- Gives a driven wheel of a 0.65 kg classroom robot its grip on smooth floors.
- Rim: 62 mm diameter, 9.2 mm wide. A groove in its middle is 2 mm deep, 3.1 mm wide at the mouth and 2.9 at the floor.
- The axle is 35 mm above the floor.
- Each wheel carries about 3.3 N in normal running, with extras aboard, and turns at 100 rpm. The motor can stall at 0.35 N m. The tyre should slip on the floor before it slips on the rim.
- Pupils fit and remove it by hand, with nothing to cure or clean.
- 6,000 a year.

Natural rubber grips smooth floors and stretches over the rim by hand. Compression moulding suits a plain ring, and parting it in the middle plane leaves both sides free to release.

The outside must be 70 mm on the rim, set by the axle height. It is moulded at 68.7 mm, and the stretch adds the other 1.3 mm. Moulded at 70 mm, it would come to about 71.3 mm on the rim and lift the axle 0.65 mm too high. The width is 9 mm, just inside the rim. The bore is 60.6 mm, so the rim stretches it by 2.3 %. With rubber of about 2 MPa, the hoop tension is 2 × 0.023 × 37 mm² = 1.7 N, which presses on the rim with 2π × 1.7 = 10.7 N in all. At a friction of 0.5 that holds 5.3 N, more than the floor can return from a 3.3 N wheel load.

A rib 1.5 mm high lies in the groove and stops the tyre walking off sideways. It is 0.2 mm narrower than the groove, and once stretched it clears the groove's floor by about 0.5 mm. The tread's edges are rounded to 3 mm.

CAD program (CadQuery, mm):

```python
"""Tyre. A rounded tread with a rib that lies in the rim's groove."""

import cadquery as cq

TYRE_D, TYRE_W, TYRE_EDGE = 68.7, 9, 3  # as moulded; the rim spreads the outside to 70
TYRE_STRETCH = 1.4  # the bore is moulded 2 % under the rim
RIM_D = 62
GROOVE_W, GROOVE_DEPTH = 3, 2

rim, side = (RIM_D - TYRE_STRETCH) / 2, TYRE_W / 2
half = [(rim - GROOVE_DEPTH + 0.5, GROOVE_W / 2 - 0.15), (rim, GROOVE_W / 2 - 0.05), (rim, side), (TYRE_D / 2, side)]
tyre = (
    cq.Workplane("XZ")
    .polyline(half + [(r, -z) for r, z in half[::-1]])
    .close()
    .revolve(360, (0, 0, 0), (0, 1, 0))
    .edges("%CIRCLE")
    .edges(cq.selectors.RadiusNthSelector(-1))
    .fillet(TYRE_EDGE)
)

result = tyre
```
